On a small robot, an upright side bracket carries half of a 10 kg shelf load, and this foot joins it to the body. Take x right and y forward from the wheels' midpoint, z up from the ground. The seat is flat at z 115, from x 70 to 90, with M3 threads below at x 77, y -45.5 and -1.5. The bracket's inner face is at x 89, with M3 clearance holes at y -58 and 11, z 123, and its screws come from outside. The load's centre is at y 49.5, well ahead of the foot, so under braking the rear joint pulls up with about 40 N. Sideways sway of the shelf should be small. We need 100 of these a year.

Sway matters more here than strength. Even if the rear joint's 40 N acted on the full 11 mm from the base screws, a lug 12 mm wide and 2 mm thick would see 440 N mm/8 mm³ = 55 MPa. But these lugs hold the bracket upright, so the foot is DC01 mild steel, three times as stiff as aluminium of the same thickness.

It is one 2 mm blank, laser-cut and bent, with its holes drilled in a jig afterwards. The base lies on the seat from x 70, with two 3.4 mm holes for the M3 screws. Two lugs rise at y -58 and 11, in line with the bracket's holes, and their outer faces meet the bracket at x 89.

Each lug has a 4.2 mm hole for a self-clinching M3 nut, so the bracket's screws are driven from outside with nothing to hold behind. Common steel clinch nuts need a sheet of 150 HB at most, and this is why the steel is DC01: it has 410 MPa at most, or about 120 HB. S355 is no stiffer, and in 2 mm sheet it has 510 to 680 MPa, or about 150 to 200 HB, so the nuts could spin in it. DC01 yields at no less than about 140 MPa, well above the 55 MPa. The lugs end 5.5 mm above the screws with rounded corners. Black powder covers the steel.

CAD program (build123d, mm):

```python
"""Bracket foot right, of 2 mm DC01 steel, which is soft enough for the clinch nuts."""

from functools import cache
from build123d import *

SIDES = (-1, 1)
UP = (0, 0, 1)
DOWN = (0, 0, -1)
FORE = (0, 1, 0)
UNDER = (Align.CENTER, Align.CENTER, Align.MAX)
CLEAR = {2: 2.4, 2.2: 2.5, 2.5: 2.9, 3: 3.4, 4: 4.5}
CLINCH_HOLE = 4.2
TOP_Z = 115
RAIL_X = (70, 90)
BRACKET_T = 3
BRACKET_X = 92
BRACKET_IN = BRACKET_X - BRACKET_T
FOOT_T, FOOT_LUGS, FOOT_LUG_W, FOOT_LUG_Z = 2, (-58, 11), 12, 123


def at(point, way=UP, x=None):
    return Plane(origin=point, x_dir=x, z_dir=way).location


def grid(centre, spacing):
    return [(centre[0] + i * spacing[0] / 2, centre[1] + j * spacing[1] / 2) for i in SIDES for j in SIDES]


def on_level(points, z, way=UP):
    return [at((x, y, z), way) for x, y in points]


def on_sides(x, points, out=1):
    return [at((s * x, y, z), (s * out, 0, 0)) for s in SIDES for y, z in points]


def behind(places, depth):
    """The same axes, entered from the far side of work that is so thick."""
    return [p * Location((0, 0, -depth), (180, 0, 0)) for p in places]


def left(places):
    return [p for p in places if p.position.X < 0]


FOOT_BOLTS = grid((0, -23.5), (154, 44))
FOOT_SCREWS = on_level(FOOT_BOLTS, TOP_Z + FOOT_T)
BRACKET_SCREWS = on_sides(BRACKET_X, [(y, FOOT_LUG_Z) for y in FOOT_LUGS])
BRACKET_NUTS = behind(BRACKET_SCREWS, BRACKET_T + FOOT_T)


def outline(*corners):
    """A flat face through corners (u, v), or (u, v, radius) for a rounded one."""
    face = Face(Wire.make_polygon([c[:2] for c in corners]))
    for u, v, radius in (c for c in corners if len(c) == 3):
        face = face.fillet_2d(radius, [face.vertices().sort_by_distance((u, v, 0))[0]])
    return face if face.normal_at().Z > 0 else -face


def bend(centre, axis, start, length, t, angle=90):
    """A bend in sheet t thick, of inside radius t: it lies about `axis` from `centre` on, and turns away from `start`."""
    c, along, out = Vector(centre), Vector(axis).normalized(), Vector(start).normalized()
    section = Face(Wire.make_polygon([c + out * t, c + out * 2 * t, c + out * 2 * t + along * length, c + out * t + along * length]))
    return Solid.revolve(section, angle, Axis(c, along))


def drill(places, d, depth, skip=0):
    with Locations(*[p * Pos(0, 0, -skip) for p in places]):
        Cylinder(d / 2, depth, align=UNDER, mode=Mode.SUBTRACT)


@cache
def make_bracket_foot_left():
    t, root, low = FOOT_T, BRACKET_IN - 2 * FOOT_T, TOP_Z + 2 * FOOT_T
    (a, b), (c, d) = lugs = [(y - FOOT_LUG_W / 2, y + FOOT_LUG_W / 2) for y in FOOT_LUGS]
    with BuildPart() as foot:
        with BuildSketch(Plane.XY.offset(TOP_Z)):
            add(outline((-RAIL_X[0], a, 3), (-root, a), (-root, b), (-root + 1, b), (-root + 1, c), (-root, c), (-root, d), (-RAIL_X[0], d, 3)))
        extrude(amount=t)
        with BuildSketch(Plane.YZ.offset(-BRACKET_IN)):
            for y0, y1 in lugs:
                add(outline((y0, low), (y1, low), (y1, FOOT_LUG_Z + 5.5, 5), (y0, FOOT_LUG_Z + 5.5, 5)))
        extrude(amount=t)
        for y0, y1 in lugs:
            add(bend((-root, y0, low), FORE, DOWN, y1 - y0, t))
        drill(left(FOOT_SCREWS), CLEAR[3], t)
        drill(left(BRACKET_NUTS), CLINCH_HOLE, t)
    return foot.part


with BuildPart() as foot:
    add(make_bracket_foot_left().mirror(Plane.YZ))

result = foot.part
```
